Five cables hang from the turning head of an outdoor fire monitor: two of 17 mm, two of 13 and one of 6. Side by side they fill a circle 40.7 mm across. They need a guide that holds the bundle upright where it leaves the head and lets it swing below as the head turns 170 degrees either way. A cable tie round the bundle rests on the guide's top edge and carries the weight. The guide stands against a flat vertical steel plate, 4.76 mm thick, with two holes for M5 x 10 screws, one 30 mm above the other. We need 150 a year.

The cables rub here at every turn, so the guide should be smooth, rustproof and free of sharp edges. Acetal suits that, in a black UV-stabilised grade, as sunlight turns plain acetal chalky and brittle. At 150 a year, turning it from tube needs no mould.

The 41 mm bore just passes the 40.7 mm bundle, so the cables cannot shift about. At the bottom, where they swing, the bore opens to 47 mm over the last 5 mm. Left sharp, both edges of this flare would rub the cables, so each is rounded to a 2 mm radius, which widens the mouth to 49.3 mm. The outside is 56 mm, which leaves a 7.5 mm wall and a top rim for the tie to sit on. A length of 60 mm keeps the bundle upright and leaves 14 to 16 mm beyond each screw.

Threads cut in acetal could strip, so two holes take brass M5 inserts, 6 mm across and 5 mm long, set in hot. Holes of 6 mm would leave the inserts nothing to grip, so they are 5.6 mm, or as the inserts' maker says. They are 6.5 mm deep, which leaves room behind the inserts for melted acetal, and 1 mm of wall keeps the bore whole. In a 5.5 mm wall they would break through, and the cables would rub on their edges. Mill them with a flat floor, as a drill's point would go through too.

Through the plate, a 10 mm screw reaches 5.24 mm into the 7.5 mm wall, and a screw may be 0.29 mm too long. At 5.53 mm it still ends 0.97 mm short of the hole's floor. In a 5.5 mm wall it could stand 0.03 mm into the bore, against the cables.

The model, in CadQuery:

```python
"""Cable guide, upright along z. Heights count from the monitor's water inlet: its foot is at z = 262, its top at z = 322. The plate stands on its -x side."""

import cadquery as cq

EASE = 0.5  # lead-in chamfers

GUIDE_D, GUIDE_BORE, GUIDE_Z = 56, 41, (262, 322)  # the bundle fills it, and hangs by a tie on its rim
GUIDE_ROUND = 2  # radius on both edges of the flare, where the cables rub
GUIDE = [
    (GUIDE_D / 2, GUIDE_Z[0]),
    (GUIDE_D / 2, GUIDE_Z[1]),
    (GUIDE_BORE / 2, GUIDE_Z[1]),
    (GUIDE_BORE / 2, GUIDE_Z[0] + 5),
    (GUIDE_BORE / 2 + 3, GUIDE_Z[0]),
]
GUIDE_INSERT = (5, 6, 5)  # brass, set in hot: thread, outside, length
GUIDE_HOLES = [(0, z) for z in (276, 306)]
HOLE_D, HOLE_DEPTH = GUIDE_INSERT[1] - 0.4, 6.5  # tight, so that the inserts grip; milled flat, 1 short of the bore

guide = (
    cq.Workplane("XZ")
    .polyline(GUIDE)
    .close()
    .revolve(360, (0, 0), (0, 1))
    .faces("%CONE")
    .edges("%CIRCLE")
    .fillet(GUIDE_ROUND)
)

# the square edges: both at the top, the outer one at the foot
guide = guide.faces(">Z").edges().chamfer(EASE)
guide = guide.faces("<Z").edges(cq.selectors.RadiusNthSelector(-1)).chamfer(EASE)

holes = (
    cq.Workplane("YZ", origin=(-GUIDE_D / 2, 0, 0))
    .pushPoints(GUIDE_HOLES)
    .circle(HOLE_D / 2)
    .extrude(HOLE_DEPTH)
)

result = guide.cut(holes)
```
